In the lift linkage of a pallet truck, a pair of cranks pushes a rod through one pin. Design that pin.

All sizes are from the middle of the joint. The crank plates are 12 mm thick, 33 mm apart, with reamed 20 mm holes; they are welded in place, so their spacing varies a little. Between them sits the rod's eye, 32 mm wide. It holds two bushes of 20 mm bore, each 15 mm long, with a 2 mm grease space between them at the middle.

The rod pushes with up to 25 kN and swings about 40° at each lift. The grease space has to be filled through the pin, and a grease gun reaches only one end. Each truck has two, so 600 a year.

Bending at the middle decides the steel. Each crank carries 12.5 kN, 14 mm outside the middle of its bush, which makes 175 N m. With the grease holes taken out, the section modulus is about 640 mm³, so the stress is about 270 MPa before concentration at the hole. That rules out mild steel; I use 42CrMo4, turned, drilled, hardened and ground.

The diameter is 19.96 mm, to run freely in the bushes. A 5 mm bore runs from one end to just past the middle, where a 3 mm cross hole opens into the grease space. The bore's mouth is tapped M6 for a grease nipple.

The pin is 65 mm long. A circlip groove lies 0.6 mm beyond each crank, which allows for the welded spacing.

CAD program (CadQuery, mm):

```python
"""Crank pin, along z, with the middle of the joint at z = 0. A nipple in its -z end feeds the grease space between the bushes of the rod's eye."""

import math
import cadquery as cq

CIRCLIP = {16: (15.2, 1, 3.7), 20: (19, 1.2, 4), 22: (21, 1.2, 4.2), 25: (23.9, 1.2, 4.4)}  # DIN 471: groove, thickness, lug
PLAY = 0.04  # f7, off a pin that runs in a bush
LEAD = 0.5  # lead-in chamfer
WELD_GAP = 0.6  # to the circlip groove, from a welded plate
PIN_END = 4  # a pin stands this far out of what it grips
EYE_BUSH_L = 15
GREASE_WAY = 2
EYE_W = 2 * EYE_BUSH_L + GREASE_WAY
GREASE_TAP, GREASE_BORE, GREASE_PORT = 8, 5, 3  # in the crank pin: depth of the nipple's thread, bore along it, cross hole
CRANK_T = 12
CRANK_GAP = EYE_W + 1
CRANK_GRIP = CRANK_GAP + 2 * CRANK_T
GREASE_NIPPLE_D = 6  # thread, major diameter


def make_pin(d, grip):
    """A ground pin with a circlip groove beyond each end of what it grips."""
    r, end = (d - PLAY) / 2, grip / 2 + PIN_END
    floor, t, _ = CIRCLIP[d]
    a = grip / 2 + WELD_GAP
    b = a + t + 0.1
    upper = [(r, a), (floor / 2, a), (floor / 2, b), (r, b), (r, end - LEAD), (r - LEAD, end), (0, end)]
    lower = [(x, -z) for x, z in reversed(upper)]
    return cq.Workplane("XZ").polyline(lower + upper).close().revolve(360, (0, 0, 0), (0, 1, 0))


end = CRANK_GRIP / 2 + PIN_END
r = GREASE_BORE / 2
tip = GREASE_PORT + r / math.tan(math.radians(59))
grease_bore = (
    cq.Workplane("XZ")
    .polyline([
        (0, -end),
        (GREASE_NIPPLE_D / 2, -end),  # M6
        (GREASE_NIPPLE_D / 2, -end + GREASE_TAP),
        (r, -end + GREASE_TAP),
        (r, GREASE_PORT),
        (0, tip),
    ])
    .close()
    .revolve(360, (0, 0, 0), (0, 1, 0))
)

result = (
    make_pin(20, CRANK_GRIP)
    .cut(grease_bore)
    .copyWorkplane(cq.Workplane("YZ", origin=(10, 0, 0)))
    .cskHole(GREASE_PORT, GREASE_PORT + 2 * LEAD, 90, depth=10)
)
```
